- Job: carry a rigid two-wheel suspension plate outside a welded aluminium hull, without letting water in.
- Distances are from the vehicle's middle, outward along the boss's axis.
- Hull wall: 130.5 to 132.0, with a hole of 17.7. Inside, a frame plate runs beside the boss, 8.7 from its axis, and the floor lies 8.8 below the axis. Room inward to 110.
- Suspension plate: 157.0 to 163.35, with a square hole of 12.2 that must not turn.
- A spacer with a 19 mm foot presses on the plate's outer face. Its M5 bolt comes from outside and ends at 149.3.
- Load: 250 N upward at 196, and up to 64 mm fore or aft of the axis.
- Salt and silt outside, 5 m of water.
- 100 a year.

The load bends the boss at the hull wall and twists it by 250 × 64 = 16 N m. It must also weld to the hull, so it is turned from 6061 bar.

The root is 17.4 mm and touches the frame, so it can be welded to wall and frame. Outside, a 19 mm shoulder stops on the wall and sets the depth. A 12 mm bore from inside saves mass; at the wall 16 N m of bending gives about 40 MPa, low enough for metal softened by the weld.

The bore ends at 138 and the M5 hole's drilling at 144.7, so 6.7 mm of solid metal keeps the water out.

The tip is a 12 mm square that takes the twist. It is milled after the hull is welded, so that all the plates stand level. It ends 0.3 mm short of the plate's outer face, which makes the spacer clamp the plate and not the boss.

The model, in build123d:

```python
"""Hanger boss."""

from build123d import *

SHEET = 1.52
PLATE_THICK = 6.35
PITCH = {2: 0.4, 2.5: 0.45, 3: 0.5, 4: 0.7, 5: 0.8, 6: 1, 10: 1.5}
BOGIE_X = 157
BOGIE_FACE = BOGIE_X + PLATE_THICK
BOGIE_SQUARE = 12
MOUNT_IN = 115  # the boss's inner end, inside the hull beside the frame plate
HANGER_BOSS_DS, HANGER_BOSS_BORE, HANGER_BOSS_END, HANGER_THREAD = (17.4, 19), (12, 138), BOGIE_FACE - 0.3, 16
TUB_X = 130.5
TUB_FACE = TUB_X + SHEET
LOW = (Align.CENTER, Align.CENTER, Align.MIN)


def outline(*points, on=Plane.XY):
    """A face through corners (u, v); a third number rounds that corner."""
    with BuildSketch(on) as face:
        Polygon(*[p[:2] for p in points], align=None)
        for p in points:
            if len(p) > 2:
                fillet(face.vertices().sort_by_distance((p[0], p[1], 0))[0], p[2])
    return face.sketch if face.sketch.faces()[0].normal_at().dot(on.z_dir) > 0 else outline(*points[::-1], on=on)


def half_section(*points):
    """Half the section of a round piece, through corners (diameter, z); a third number chamfers that corner."""
    corners = [Vector(p[0] / 2, p[1]) for p in points]
    broken = []
    for k, (p, here) in enumerate(zip(points, corners)):
        near = corners[k - 1], corners[(k + 1) % len(corners)]
        broken += [here + (n - here).normalized() * p[2] for n in near] if len(p) > 2 else [here]
    return outline(*[(v.X, v.Y) for v in broken], on=Plane.XZ)


def boss(d, z0, z1, spots=((0, 0),), on=Plane.XY, mode=Mode.ADD):
    with Locations(*[on.location * Pos(*spot, min(z0, z1)) for spot in spots]):
        Cylinder(d / 2, abs(z1 - z0), align=LOW, mode=mode)


def hole(d, z0, z1, spots=((0, 0),), on=Plane.XY):
    boss(d, z0, z1, spots, on, Mode.SUBTRACT)


def tapped(size, deep, spots=((0, 0),), on=Plane.XY):
    """Blind threads down from a plane, drilled three pitches deeper."""
    hole(size, -deep, 0, spots, on)
    hole(size - PITCH[size], -deep - 3 * PITCH[size], -deep, spots, on)


(root, d), (bore, floor), end = HANGER_BOSS_DS, HANGER_BOSS_BORE, HANGER_BOSS_END
with BuildPart() as piece:
    revolve(half_section((bore, MOUNT_IN), (root, MOUNT_IN, 0.5), (root, TUB_FACE), (d, TUB_FACE), (d, BOGIE_X), (16, BOGIE_X),
                         (16, end, 0.5), (0, end), (0, floor), (bore, floor)))
    with BuildSketch(Plane.XY.offset(BOGIE_X)):
        Circle(d)
        Rectangle(BOGIE_SQUARE, BOGIE_SQUARE, mode=Mode.SUBTRACT)
    extrude(amount=PLATE_THICK, mode=Mode.SUBTRACT)
    tapped(5, HANGER_THREAD, on=Plane.XY.offset(end))

result = piece.part
```
